- Closes the belt drive on the side of a robot's forearm, against coolant and fingers.
- Datum: wrist joint's axis on the forearm's flat side; x forward, heights above that face.
- Seat: round end of 59 mm radius about the datum, then ±50 mm back to x = −202; a gasket keeps the cover 1 mm off.
- M4 threads at (50, 0), (−98, ±42) and (−191, ±42).
- Under it: pulleys of Ø30 at x = 0 and −135, their screws 30.5 mm high; between them a belt, 28 mm across, from 15 to 24 mm.
- Round x = −135, a motor plate of 52 × 78 mm, its screw heads 10 mm high.
- Round x = 0, the wrist reducer's flange of Ø80, its screw heads 5 mm high.
- No higher than 42 mm, as the arm folds past its neighbour.
- 300 a year.

What lies underneath is wide and low at the motor plate, narrow and high along the belt. A plain box over all of it would be bulky where the arm folds, so the cover rises in three keyhole-shaped tiers, to 15, 29 and 37 mm above its rim.

The lowest clears the plate's screw heads by 2 mm; the highest clears the pulley screws by 3.5, gasket included. Behind the rear pulley nothing is tall any more, and one 29° ramp runs down through all tiers.

It is an A356 sand casting. Its flanks slope by 2, 12 and 26°, so it leaves the sand easily, and coves join the tiers. Walls are 4 to 6 mm, thickest at the rim, which is faced for the gasket. Five counterbored holes put the screw seats 5 mm above the rim, so that short screws do.

The model, in FreeCAD:

```python
"""Belt cover. Its rim lies at y = 0, 1 mm off the forearm's flat side; it rises toward -y, and z runs across it."""

import FreeCAD as App
import Part
from FreeCAD import Vector
import math

COVER_WALL = 4
PRONG_R = 59
FORK_HEIGHT = 50
FORK_COVER_REAR = -202
BELT_COVER_TIERS = [(PRONG_R, FORK_HEIGHT, 24, 15, 2, 6), (43, 34, 10, 29, 12, 4), (34, 24, 10, 37, 26, 5)]
RAMP_START, RAMP_SLOPE, RAMP_EDGE, TIER_COVE = -148, 29, 2.5, 3
CLEAR = {3: 3.4, 4: 4.5, 5: 5.5, 6: 6.6, 8: 9}
UP = Vector(0, 0, 1)
NEAR = Vector(0, -1, 0)


def edges_at(shape, y):
    """The edges that lie wholly in a plane across the y axis."""
    return [e for e in shape.Edges if all(abs(p.y - y) < 1e-3 for p in e.discretize(4))]


def polar(radius, angle):
    return radius * math.cos(math.radians(angle)), radius * math.sin(math.radians(angle))


def at_y(y, spots):
    return [Vector(x, y, z) for x, z in spots]


def keyhole(y, radius, half, rear, blend=24, corner=9):
    """A circle with a rectangle that runs back from it."""
    # centre of the blend between the circle and the rectangle's side
    cx, cz = -math.sqrt((radius + blend) ** 2 - (half + blend) ** 2), half + blend
    k = radius / (radius + blend)
    turn = math.atan2(-cx, cz) / 2
    mx, mz = cx + blend * math.sin(turn), cz - blend * math.cos(turn)
    d = corner * (1 - math.sqrt(0.5))

    spots = [
        (cx * k, cz * k), (radius, 0), (cx * k, -cz * k),
        (mx, -mz), (cx, -half),
        (rear + corner, -half), (rear + d, -half + d), (rear, -half + corner),
        (rear, half - corner), (rear + d, half - d), (rear + corner, half),
        (cx, half), (mx, mz),
    ]
    p = at_y(y, spots)
    return Part.Wire([
        Part.Arc(p[0], p[1], p[2]).toShape(),
        Part.Arc(p[2], p[3], p[4]).toShape(),
        Part.LineSegment(p[4], p[5]).toShape(),
        Part.Arc(p[5], p[6], p[7]).toShape(),
        Part.LineSegment(p[7], p[8]).toShape(),
        Part.Arc(p[8], p[9], p[10]).toShape(),
        Part.LineSegment(p[10], p[11]).toShape(),
        Part.Arc(p[11], p[12], p[0]).toShape(),
    ])


def tiered(tiers, rear, start=0, cove=0):
    """A cover's body or its hollow, from y = -start toward -y. The upper tiers end short of the lowest."""
    part = None
    for k, (radius, half, waist, top, slope, edge) in enumerate(tiers):
        back = rear + 10 * k
        inset = (top - start) * math.tan(math.radians(slope))
        tier = Part.makeLoft([
            keyhole(-start, radius, half, back, waist),
            keyhole(-top, radius - inset, half - inset, back + inset, waist + inset, 9 - inset),
        ], True, True)
        part = part.fuse(tier).removeSplitter() if part else tier
        if k and cove:
            steps = [f for f in part.Faces if isinstance(f.Surface, Part.Plane) and abs(f.CenterOfMass.y + start) < 1e-3]
            part = part.makeFillet(cove, [e for f in steps for w in f.Wires if not w.isSame(f.OuterWire) for e in w.Edges])
        part = part.makeFillet(edge, edges_at(part, -top))
        start = top
    return part


def ramp(inset=0):
    """A point on the plane of the belt cover's sloping rear end, and its normal, facing out."""
    run, rise = polar(1, RAMP_SLOPE)
    out = Vector(-rise, -run, 0)
    return Vector(RAMP_START, -BELT_COVER_TIERS[-1][3], 0) - out * inset, out


def cut_ramp(shape, inset=0):
    """The shape without what lies beyond the ramp."""
    at, out = ramp(inset)
    along = out.cross(UP) * 100
    low = at - UP * 100
    corners = [low - along, low + along, low + along + out * 100, low - along + out * 100]
    beyond = Part.Face(Part.makePolygon(corners + corners[:1])).extrude(UP * 200)
    return shape.cut(beyond)


FORK_BOSS = 14
FORK_SPOTS = [(50, 0), *[(x, j * 42) for x in (-98, FORK_COVER_REAR + 11) for j in (-1, 1)]]


def fork_cover_casting():
    """The stepped cover over the belt, before its holes."""
    tiers = BELT_COVER_TIERS
    walls = (6, COVER_WALL + 0.5, COVER_WALL)
    part = cut_ramp(tiered(tiers, FORK_COVER_REAR, cove=TIER_COVE))
    out = ramp()[1]
    slope_face = [f for f in part.Faces if isinstance(f.Surface, Part.Plane) and abs(f.normalAt(0, 0).dot(out)) > 0.99999][0]
    part = part.makeFillet(RAMP_EDGE, slope_face.Edges)

    hollow = tiered([(r - w, half - w, waist, top - COVER_WALL, max(slope, 4), 2) for (r, half, waist, top, slope, _), w in zip(tiers, walls)], FORK_COVER_REAR + walls[0], -1)
    hollow = cut_ramp(hollow, COVER_WALL)
    length = tiers[0][3]
    for spot in at_y(1, FORK_SPOTS):
        boss = Part.makeCone(FORK_BOSS / 2, FORK_BOSS / 2 + length * math.tan(math.radians(3)), length, spot, NEAR)
        hollow = hollow.cut(boss)
    return part.cut(hollow).removeSplitter()


FORK_COVER_SEAT = 5

part = fork_cover_casting()
top = BELT_COVER_TIERS[0][3]
for spot in at_y(-top, FORK_SPOTS):
    # counterbore, then the clearance hole
    part = part.cut(Part.makeCylinder(8 / 2, top - FORK_COVER_SEAT, spot, -NEAR))
    part = part.cut(Part.makeCylinder(CLEAR[4] / 2, top, spot, -NEAR))

result = part
Part.show(result)
```
